Where a servo's flat lead leaves its plastic case, it needs a soft guard that stops it from chafing and from being pulled through.
- Lead: three bonded cores, 4.2 x 1.4 mm overall, threaded through before it is soldered.
- Opening: 5.8 wide and 2.2 mm high, centred on the lead, through a wall 1.2 mm thick. The wall's lower half is open at the top, and a second moulding closes it, so the guard is laid in and then clamped.
- The case floor lies 1.8 mm below the lead's centre, inside the wall.
- Outside, the lead is bent in any direction and vibrates. The guard may stand out 5 mm at most, because the case is tilted through a tight panel opening.
- -10 to 50 °C, out of direct spray.
- 200,000 a year.

The guard must squeeze, bend and grip, so it is moulded in a soft thermoplastic elastomer.

A neck 1.3 long fills the wall with 0.05 to spare at each face. It is 2.5 high in a 2.2 opening, so closing the case squeezes it by 0.3 and tightens it on the lead. The lead's slot is 1.3 high for a 1.4 lead, which grips even before that.

On both sides of the neck the section grows by 0.4 all round the opening's size, to 6.6 x 3.0. A 1 mm flange inside takes a pull from outside, and clears the case floor by 0.3. The outer part is 3.5 long, so the lead bends along soft material and not over the wall's edge. The slot's outer mouth is chamfered 0.2 for the same reason.

The model, in CadQuery:

```python
"""Grommet. Drawn free, before the case squeezes it. Origin: on the lead, at the inner end of the neck."""

import cadquery as cq

WALL = 1.2
FIT = 0.05  # play a side where the mouldings locate each other
LEAD_IN = 0.3
BREAK = 0.1  # half the chamfer at the slot's outer mouth
CORE_D = 1.4
NOTCH_W, NOTCH_H = 5.8, 2.2  # the opening in the wall, once the case is closed
NECK_SQUEEZE, LEAD_GRIP = 0.3, 0.1  # of the grommet in its notch, and on the lead
GROMMET_LIP, GROMMET_FLANGE_L, GROMMET_NOSE_L, GROMMET_R = 0.4, 1.0, 3.5, 0.6
GROMMET_NECK_L = WALL + 2 * FIT

outer_w, outer_h = NOTCH_W + 2 * GROMMET_LIP, NOTCH_H + 2 * GROMMET_LIP
flange = (
    cq.Workplane("XY", origin=(0, -GROMMET_FLANGE_L, 0))
    .box(outer_w, GROMMET_FLANGE_L, outer_h, centered=(True, False, True))
    .edges("|Y")
    .fillet(GROMMET_R)
)
nose = (
    cq.Workplane("XY", origin=(0, GROMMET_NECK_L, 0))
    .box(outer_w, GROMMET_NOSE_L, outer_h, centered=(True, False, True))
    .edges("|Y")
    .fillet(GROMMET_R)
    .faces(">Y")
    .edges()
    .chamfer(LEAD_IN)
)
neck = cq.Workplane("XY").box(
    NOTCH_W, GROMMET_NECK_L, NOTCH_H + NECK_SQUEEZE, centered=(True, False, True)
)
slot = (
    cq.Workplane("XZ", origin=(0, -GROMMET_FLANGE_L, 0))
    .slot2D(3 * CORE_D, CORE_D - LEAD_GRIP)
    .extrude(-GROMMET_FLANGE_L - GROMMET_NECK_L - GROMMET_NOSE_L)
)
grommet = flange.union(neck).union(nose).cut(slot)
slot_mouth = grommet.faces(">Y").val().innerWires()
grommet = grommet.newObject(slot_mouth).edges().chamfer(2 * BREAK)

result = grommet
```
